Between a rotary table and a plain-back chuck, both 100 mm across, sits this plate, and it has to centre one on the other. Below it, the table has a recess 30 mm across and 3 mm deep, and either three or four radial T-slots with M6 T-nuts whose tops lie 1 mm below the surface. Above it, the chuck has a recess 72 mm across and 3.5 mm deep. Three M6 screws on an 84 mm circle come down through the chuck and reach 7 mm past its back face. Inside the recess, the chuck's own parts begin 4 mm above that face, and the chuck hides the plate once it is on. Coolant falls through a 22 mm bore. Cuts put 500 N on the work, 72 mm above the chuck's back, and 15 N m about the axis. Quantity: 1,000 a year.

The plate has two centring spigots on one axis, so it is turned: 29.98 mm below, 2.5 mm long, and 71.98 mm above, 3 mm high. Both have 0.02 mm of play, and neither reaches the bottom of its recess. A turning tool with a 0.4 mm nose leaves that radius at the root of a spigot, and on a plain root the sharp mouth of the recess would ride on it, with the flat faces about 0.3 mm apart. So a groove 1 mm wide and 0.5 mm deep runs in the flat face round the root of each spigot. The radius then ends 0.1 mm below the face, and the flat faces meet.

The body is 97 mm across and 10 mm thick. That gives the chuck's M6 screws their 7 mm of thread, with 3 mm to spare above the table. C45 steel is chosen because so short a thread would be weak in grey iron.

The plate must go on before the chuck, so its own screws sit under the chuck, at radius 26 mm. Their seats are 6 mm above the table. The 6 mm heads then end 1 mm below the top of the upper spigot, clear of the chuck's parts.

Six counterbored holes, at 0, 90, 120, 180, 240 and 270°, serve tables with three or four slots. The bore is 22 mm.

CAD program (OpenSCAD, mm):

```openscad
// Backplate. Its lower spigot centres it in the table, and its upper one the chuck.

$fn = 192;

CHUCK_TURN = -30;
SNUG = 0.02;
EDGE = 0.5;  // broken edges
CLEAR_6 = 6.6;
CENTRE_D = 30;  // recess that centres the backplate
CENTRE_DEPTH = 3;
BACK_D = 97;
BACK_T = 10;
REGISTER_D = 72;
SPIGOT_H = 3;
RELIEF_W = 1;  // groove round each spigot's root, which takes in the turning tool's radius
RELIEF_DEPTH = 0.5;
MOUNT_R = 42;
MOUNT_D = 6;
MOUNT_ANGLE = -30;
BACK_SCREW_R = 26;
BACK_SEAT_D = 11;
BACK_SEAT_Z = 6;
BACK_ANGLES = [0, 90, 120, 180, 240, 270];  // for 3 or 4 slots
CHUCK_BORE = 22;

eps = 0.01;

// The outline of one chamfered diameter, from z0 to z1.
function rod(d, z0, z1, edge0 = EDGE, edge1 = EDGE) = [
    if (edge0 > 0) [d / 2 - edge0, z0],
    [d / 2, z0 + edge0],
    [d / 2, z1 - edge1],
    if (edge1 > 0) [d / 2 - edge1, z1]
];

BACK_FOOT = EDGE - CENTRE_DEPTH;
BACK_TOP = BACK_T + SPIGOT_H;
BACK_PROFILE = concat(
    rod(CENTRE_D - SNUG, BACK_FOOT, RELIEF_DEPTH, EDGE, 0),
    rod(CENTRE_D - SNUG + 2 * RELIEF_W, RELIEF_DEPTH, 0, 0, 0),
    rod(BACK_D, 0, BACK_T),
    rod(REGISTER_D - SNUG + 2 * RELIEF_W, BACK_T, BACK_T - RELIEF_DEPTH, 0, 0),
    rod(REGISTER_D - SNUG, BACK_T - RELIEF_DEPTH, BACK_TOP, 0)
);

module back_screw() {
    translate([0, 0, -eps])
        cylinder(d = CLEAR_6, h = BACK_TOP + 2 * eps);
    translate([0, 0, BACK_SEAT_Z])
        cylinder(d = BACK_SEAT_D, h = BACK_TOP - BACK_SEAT_Z + eps);
}

module plate() {
    difference() {
        rotate_extrude()
            polygon(concat(
                [[CHUCK_BORE / 2, BACK_FOOT]],
                BACK_PROFILE,
                [[CHUCK_BORE / 2, BACK_TOP]]
            ));

        for (a = BACK_ANGLES)
            rotate([0, 0, a])
                translate([BACK_SCREW_R, 0, 0])
                    back_screw();

        for (i = [0 : 2])
            rotate([0, 0, CHUCK_TURN + MOUNT_ANGLE + i * 120])
                translate([MOUNT_R, 0, -eps])
                    cylinder(d = MOUNT_D, h = BACK_T + 2 * eps);
    }
}

plate();
```
